The output of a sail winch servo carries 1.04 N m at stall while the line pulls sideways with 83 N. Heights count from the foot of the lower bearing, 5 x 11 x 3; the upper one, 6 x 12 x 4, starts at 14.3, and the line pulls at 32.7. An 11-tooth hardened pinion, module 0.5 and shift +0.35, drives the shaft at 10.9 mm, between 7.9 and 11.85, and needs 31 teeth to mesh with. Other wheels pass the axis at 3.2 mm between 3.3 and 5.6, and at 3.46 mm between 11.85 and 13.85. On top, a drum with a standard 25-tooth spline, 5.9 mm across, and an M3 screw sits from 19.6 to 23.3. At the foot, a plastic sensor pinion is driven by a 2 mm square shank, 2.3 mm long. The bearings must slide on by hand. Spray reaches the tip; 10,000 are made a year.

Gear, spline and square socket are three different cuts, so one metal injection moulding forms them all. In 16MnCr5 the gear teeth can be case-hardened to 58 HRC afterwards.

The weakest section is the spline's root, 5.2 mm across with M3 inside. Bending there is 83 N x 13.8 mm / 12.3 mm³ = 93 MPa, well within the steel.

Between gear and upper bearing a 6.6 mm collar clears the passing wheel by 0.16 mm. Below the gear a neck of about 5.9 mm clears the other one and shoulders on the lower bearing. Both journals are ground 0.008 mm under the bore, so no press goes through the balls.

Thick sections sinter badly, so the gear's underside has a ring groove 1.6 mm deep, and a blind 1.9 mm hole runs up from the socket. It stops short of the thread, which keeps water out. Nickel plating protects the tip.

The model, in build123d:

```python
"""Output gear shaft. Output gear, both journals and spline in one; its origin lies in the gear's underside, 7.9 above the foot of the lower bearing.
OUTPUT_Z, TIP_Z and the heights of the two bearings count from the underside of the servo's case, 20.7 below that foot."""

import math
from collections import namedtuple
from functools import partial
from build123d import *

DRAFT = 0.5
Gear = namedtuple("Gear", "module teeth shift thinning", defaults=(0.02,))
PRESSURE_ANGLE = 20
OUTPUT_GEAR = Gear(0.5, 31, 0.5, 0.06)
SPLINE_TEETH, SPLINE_D, SPLINE_ROOT_D = 25, 5.9, 5.2  # standard 25T servo spline


def tip_d(gear):
    return gear.module * (gear.teeth + 2 + 2 * gear.shift)


LEAD_IN = 0.3
END_PLAY = 0.2
Bearing = namedtuple("Bearing", "bore d width inner_d outer_bore")
UPPER_BEARING, LOWER_BEARING = Bearing(6, 12, 4, 7.7, 10.6), Bearing(5, 11, 3, 6.8, 9.2)  # MR126-2RS and L-1150
UPPER_BEARING_Z = 35
LOWER_BEARING_Z = 20.7
JOURNAL_PLAY = 0.008
OUTPUT_Z, OUTPUT_FACE, COLLAR_D, NECK_D = 28.6, 3.5, 6.6, 5.9  # the neck passes the lower of the two other wheels
CORING_DS, CORING_DEPTH, CORE_PIN_D, CORE_PIN_Z = (7.4, 12), 1.6, 1.9, 6.5  # a groove and a blind hole core the output from below
TIP_Z, TIP_CHAMFER, TIP_SINK_D, THREAD_D = 44, 0.6, 3.6, 3
SPLINE_L, THREAD_L, TAP_DRILL_D, TAP_DRILL_L = 4.4, 5.5, 2.5, 7
SOCKET_W, SOCKET_L = 2, 2.8  # square that drives the sensor
UP = (Align.CENTER, Align.CENTER, Align.MIN)
UPPER_JOURNAL_D, LOWER_JOURNAL_D = UPPER_BEARING.bore - JOURNAL_PLAY, LOWER_BEARING.bore - JOURNAL_PLAY
OUTPUT_L, COLLAR_L = TIP_Z - OUTPUT_Z, UPPER_BEARING_Z - END_PLAY - OUTPUT_Z
TAIL_L = OUTPUT_Z - LOWER_BEARING_Z
NECK_L = TAIL_L - LOWER_BEARING.width


def lean(height, degrees):
    return height * math.tan(math.radians(degrees))


def at_height(z):
    return Plane.XY.offset(z)


def involute(a):
    return math.tan(a) - a


def flank_point(gear, r, tooth, side, grow=0.0):
    """Where a tooth's flank crosses the radius r; tooth 0 lies on +x, and grow makes it thicker on each side."""
    pitch_r, angle = gear.module * gear.teeth / 2, math.radians(PRESSURE_ANGLE)
    half = (math.pi / 2 + 2 * gear.shift * math.tan(angle)) / gear.teeth + (grow - gear.thinning / 2) / pitch_r
    half += involute(angle) - involute(math.acos(min(pitch_r * math.cos(angle) / r, 1)))
    turn = 2 * math.pi * tooth / gear.teeth + side * half
    return r * math.cos(turn), r * math.sin(turn)


def gear_outline(gear):
    """Involute teeth, one of them on +x."""
    tip_r = tip_d(gear) / 2
    root_r = tip_r - 2.25 * gear.module
    start_r = max(root_r, gear.module * gear.teeth / 2 * math.cos(math.radians(PRESSURE_ANGLE)))
    on_flank = partial(flank_point, gear)
    radii = [start_r + (tip_r - start_r) * part for part in (0, 0.1, 0.3, 0.6, 1)]
    with BuildSketch() as outline:
        with BuildLine():
            for tooth in range(gear.teeth):
                Spline([on_flank(r, tooth, -1) for r in radii])
                RadiusArc(on_flank(tip_r, tooth, -1), on_flank(tip_r, tooth, 1), -tip_r)
                Spline([on_flank(r, tooth, 1) for r in radii[::-1]])
                if root_r < start_r:
                    Line(on_flank(start_r, tooth, 1), on_flank(root_r, tooth, 1))
                    Line(on_flank(root_r, tooth + 1, -1), on_flank(start_r, tooth + 1, -1))
                RadiusArc(on_flank(root_r, tooth, 1), on_flank(root_r, tooth + 1, -1), -root_r)
        make_face()
    return outline.sketch


def spline_outline(grow=0.0):
    """The 25 serrations of the output, with a land at tip and root."""
    corners = [(d / 2 + grow, 2 * math.pi * (tooth + part) / SPLINE_TEETH) for tooth in range(SPLINE_TEETH)
               for d, part in ((SPLINE_ROOT_D, -0.4), (SPLINE_D, -0.1), (SPLINE_D, 0.1), (SPLINE_ROOT_D, 0.4))]
    with BuildSketch() as outline:
        Polygon(*[(r * math.cos(turn), r * math.sin(turn)) for r, turn in corners], align=None)
    return outline.sketch


def half_section(*points):
    """The section of a round piece, from (diameter, height) points."""
    with BuildSketch(Plane.XZ) as section:
        with BuildLine():
            Polyline([(d / 2, z) for d, z in points], close=True)
        make_face()
    return section.sketch


spline_z = OUTPUT_L - SPLINE_L
with BuildPart() as shaft:
    extrude(gear_outline(OUTPUT_GEAR), OUTPUT_FACE)
    revolve(half_section((0, OUTPUT_FACE), (COLLAR_D, OUTPUT_FACE), (COLLAR_D, COLLAR_L), (UPPER_JOURNAL_D, COLLAR_L),
                         (UPPER_JOURNAL_D, spline_z - LEAD_IN), (SPLINE_D + 0.02, spline_z), (0, spline_z)))
    fillet(shaft.faces().filter_by(Plane.XY).sort_by(Axis.Z)[1].inner_wires()[0].edges(), 0.5)
    extrude(Pos(0, 0, spline_z) * spline_outline(), SPLINE_L)
    revolve(half_section((SPLINE_D - 2 * TIP_CHAMFER, OUTPUT_L), (SPLINE_D + 2, OUTPUT_L), (SPLINE_D + 2, OUTPUT_L - TIP_CHAMFER - 1)), mode=Mode.SUBTRACT)

    # M3 for the drum's screw
    thread_z, drill_z = OUTPUT_L - THREAD_L, OUTPUT_L - TAP_DRILL_L
    revolve(half_section((0, OUTPUT_L), (TIP_SINK_D, OUTPUT_L), (THREAD_D, OUTPUT_L - (TIP_SINK_D - THREAD_D) / 2), (THREAD_D, thread_z),
                         (TAP_DRILL_D, thread_z), (TAP_DRILL_D, drill_z), (0, drill_z - lean(TAP_DRILL_D / 2, 31))), mode=Mode.SUBTRACT)

    # Neck and lower journal, the coring and the square socket
    revolve(half_section((0, 0), (NECK_D + 2 * lean(NECK_L, DRAFT), 0), (NECK_D, -NECK_L), (LOWER_JOURNAL_D, -NECK_L), (LOWER_JOURNAL_D, LEAD_IN - TAIL_L),
                         (LOWER_JOURNAL_D - 2 * LEAD_IN, -TAIL_L), (0, -TAIL_L)))
    inner_d, outer_d = CORING_DS
    revolve(half_section((inner_d - 0.4, 0), (inner_d, CORING_DEPTH), (outer_d, CORING_DEPTH), (outer_d + 0.4, 0)), mode=Mode.SUBTRACT)
    with BuildSketch(at_height(-TAIL_L)):
        Rectangle(SOCKET_W + 2 * LEAD_IN, SOCKET_W + 2 * LEAD_IN)
    extrude(amount=LEAD_IN, taper=45, mode=Mode.SUBTRACT)
    with Locations((0, 0, -TAIL_L)):
        Box(SOCKET_W, SOCKET_W, SOCKET_L, align=UP, mode=Mode.SUBTRACT)
        Cone(CORE_PIN_D / 2, CORE_PIN_D / 2 - lean(TAIL_L + CORE_PIN_Z, DRAFT), TAIL_L + CORE_PIN_Z, align=UP, mode=Mode.SUBTRACT)

result = shaft.part
```
